Needed: the core of a drive wheel that pinches a handrail from the side. A polyurethane tread is moulded straight onto it, 100 times a year. Heights count from the wheel's mid-plane.

- Tread, outside: 48 mm in diameter and 48 mm high, with a groove of R26 down to a 28 mm waist. It should wear and cushion evenly, and its mould must seal on the hub.
- Shaft: 8 mm, coming from above and ending at −9.5, with an M5 thread in its end. A parallel key 2 × 2 × 18 is centred at +16 and stands 0.8 mm out of the shaft.
- Above, the hub rests on a spacer of 10.4 mm outside diameter at +28.
- Nothing may stick out below the tread.
- Load: 232 N sideways at the mid-plane, and 1.34 N m.

An even tread asks for a hub with the same groove as the wheel. I turn it with R29, concentric with the tread's R26, down to a 22 mm waist; that leaves 3 mm of polyurethane all along the hub's groove. The rims, 38 mm across, also key the tread against sliding off. They don't keep it from turning: the hub is round, and the 1.34 N m rest on the bond alone. On bare aluminium the tread could come loose and the hub spin in it. So I have groove and rims grit-blasted and primed for polyurethane before moulding; the upper collar, the lower end and the bore are masked, so that the mould still seals and the shaft still fits. At the waist's radius of 11 mm the torque is 122 N, on 3800 mm² of groove, or 0.03 MPa, which a primed bond takes easily.

Collars of 21 mm at both ends give the mould a face to shut on: above, the collar's round side; below, where hub and tread both end at −24, its flat end, a ring 4.5 mm wide. The upper one runs on to +28 and meets the spacer.

From below, a 12 mm pocket goes up to −10. It hides the end screw and its washer. The shaft ends 0.5 mm above the pocket's floor, so the screw clamps the hub and not the shaft.

At 1.34 N m the key pushes with 335 N on 0.8 × 16 mm, or 26 MPa, which 6061-T6 takes. Groove, collars and bore are cut in one chucking, so that the wheel runs true; the keyway is then broached.

CAD program (CadQuery, mm):

```python
"""Wheel hub. Its groove and rims are grit-blasted and primed before the tread is moulded on: the bond alone takes the torque."""

import cadquery as cq
from math import sqrt

GROOVE_R = 26
WAIST_R = 14
WHEEL_H = 48
TREAD_T = 3
COLLAR_R, COLLAR_TOP, HUB_FLANGE, HUB_FLOOR = 10.5, 28, 21, -10
SHAFT_D = 8
KEY_W = 2
KEYWAY_R = 5


def groove_r(waist, z, radius=GROOVE_R):
    return waist + radius - sqrt(radius**2 - z**2)


HUB_R = groove_r(WAIST_R - TREAD_T, HUB_FLANGE - 1, GROOVE_R + TREAD_T)
HUB_BORE, HUB_POCKET_D = SHAFT_D + 0.03, 12  # the pocket takes the end screw

hub = (
    cq.Workplane("XZ")
    .moveTo(0, -WHEEL_H / 2)
    .lineTo(COLLAR_R, -WHEEL_H / 2)
    .lineTo(COLLAR_R, -HUB_FLANGE)
    .lineTo(HUB_R, -HUB_FLANGE)
    .lineTo(HUB_R, 1 - HUB_FLANGE)
    .threePointArc((WAIST_R - TREAD_T, 0), (HUB_R, HUB_FLANGE - 1))
    .lineTo(HUB_R, HUB_FLANGE)
    .lineTo(COLLAR_R, HUB_FLANGE)
    .lineTo(COLLAR_R, COLLAR_TOP - 0.5)
    .lineTo(COLLAR_R - 0.5, COLLAR_TOP)
    .lineTo(0, COLLAR_TOP)
    .close()
    .revolve(360, (0, 0), (0, 1))
    .faces(">Z").workplane()
    .cskHole(HUB_BORE, SHAFT_D + 0.8, 90)
    .faces("<Z").workplane()
    .hole(HUB_POCKET_D, HUB_FLOOR + WHEEL_H / 2)
)

keyway = (
    cq.Workplane("XY", origin=(0, 0, HUB_FLOOR))
    .box(KEYWAY_R, KEY_W, WHEEL_H, centered=(False, True, False))
)

result = hub.cut(keyway)
```
